Round the top of an evaporator's hot-water bath we need a ring that covers the pan's edge and seats a removable clear dome. All sizes are in mm from the bath's centre, on the case's flat top.

The pan's flange lies on the case: 234 × 204, corner radius 55, 1 thick. It turns down into the pan inside 212 × 182. Flange and ring are bedded all round in silicone sealant, which keeps spills from the heater's terminals below. The dome weighs 2.7 N. Its foot is 236 × 206, corner radius 51.5 and 2.5 thick, and must drop in easily without sliding about. Condensate runs down inside the dome and has to return to the pan.

From below, four 2.9 mm screws come through the case at x ±60, y ±108.5 and stand 8 above its top.

The flat top gives room for 260 × 240. Stay below 14 high, because the turning flask holder passes close above. The water reaches 99 °C, and people touch the ring. Make 1,500 a year.

Bakelite does not soften at 99 °C and conducts little heat to the hand, so the ring is compression moulded in it, with 3° of draft.

It measures 256 × 226 mm outside. A recess underneath, 235 × 205 mm and 1.5 mm deep, takes the pan's flange with 0.5 mm of play at the sides and in height, which the sealant fills. Sealant also lifts the flange a little. In a recess only 1 mm deep, the ring would rest on the flange and not on the case, and the screws, 6.5 mm outside the flange's edge, would bend the brittle ring. The extra 0.5 mm lets the ring itself sit flat on the case and leaves 3.5 mm of ledge above the recess. A ledge 5 mm high reaches inward to about 214 × 184 mm, covering the flange almost to where it turns down.

The dome's foot stands on this ledge inside a raised bead. The bead's inside is 238 × 208 mm, which leaves 1 mm round the foot. It rises 6 mm above the ledge, so condensate can only run inward; the sealant stops any that creeps under the ring.

The bead is 9 mm wide and 11 mm high, and it holds the screws, since the ledge is too thin for 8 mm of thread. The pilots are 9 mm deep and 2.55 mm wide; a tighter hole could crack this brittle material. The bead's top edges are rounded by 3 mm.

CAD program (build123d, mm):

```python
"""Rim."""

from itertools import pairwise
from math import acos, hypot, sin, tan
from build123d import *

def corners(x, y): return [(-x, -y), (x, -y), (x, y), (-x, y)]


RIM, RIM_H, BEAD_W, LEDGE_W, LEDGE_H = (256, 226, 58), 11, 9, 12, 5
RIM_SCREWS = [(x, side * (RIM[1] - BEAD_W) / 2) for x in (-60, 60) for side in (-1, 1)]
PAN = (204, 174, 40)
PAN_T = 1
PAN_FLANGE = 15
HIGH = (Align.CENTER, Align.CENTER, Align.MAX)
CUT = Mode.SUBTRACT


def rounded(points):
    """Corners (x, y, radius) become arcs (x, y, mid x, mid y)."""
    out = []
    for k, point in enumerate(points):
        if len(point) != 3:
            out.append(tuple(point))
            continue
        p, r = Vector(*point[:2]), point[2]
        u, v = ((Vector(*points[j % len(points)][:2]) - p).normalized() for j in (k - 1, k + 1))
        half = acos(u.dot(v)) / 2
        a, m, b = p + u * (r / tan(half)), p + (u + v).normalized() * (r / sin(half) - r), p + v * (r / tan(half))
        if not out or hypot(a.X - out[-1][0], a.Y - out[-1][1]) > 1e-6:
            out.append((a.X, a.Y))
        out.append((b.X, b.Y, m.X, m.Y))
    return out


def outline(points):
    points = rounded(points)
    return Face(Wire([Edge.make_three_point_arc(a[:2], b[2:], b[:2]) if len(b) == 4 else Edge.make_line(a[:2], b[:2])
                      for a, b in pairwise(points + [points[0][:2]]) if hypot(a[0] - b[0], a[1] - b[1]) > 1e-6]))


def prism(face, plane, length, taper=0):
    with BuildPart() as body:
        with BuildSketch(plane):
            add(face)
        extrude(amount=length, dir=plane.z_dir, taper=taper)
    return body.part


def oblong(size, grow=0):
    w, h, r = size
    return outline([(x, y, r + grow) for x, y in corners(w / 2 + grow, h / 2 + grow)])


def holes(plane, spots, d, depth):
    with Locations(plane), Locations(*spots):
        Cylinder(d / 2, depth, align=HIGH, mode=CUT)


def facing(at, normal):
    return Plane(origin=at, z_dir=normal)


with BuildPart() as rim:
    add(prism(oblong(RIM), Plane.XY, RIM_H, 3))
    add(prism(oblong(RIM, -BEAD_W), Plane.XY.offset(LEDGE_H), RIM_H - LEDGE_H, -3), mode=CUT)
    fillet(rim.edges().group_by(Axis.Z)[-1], 3)
    add(prism(oblong(RIM, -BEAD_W - LEDGE_W), Plane.XY, LEDGE_H, 3), mode=CUT)
    add(prism(oblong(PAN, PAN_FLANGE + 0.5), Plane.XY, PAN_T + 0.5, 3), mode=CUT)  # sealant lifts the flange, yet the rim rests on the case
    holes(facing((0, 0, 0), (0, 0, -1)), RIM_SCREWS, 2.55, 9)  # wide pilots, for thread-cutting screws in a thermoset

result = rim.part
```
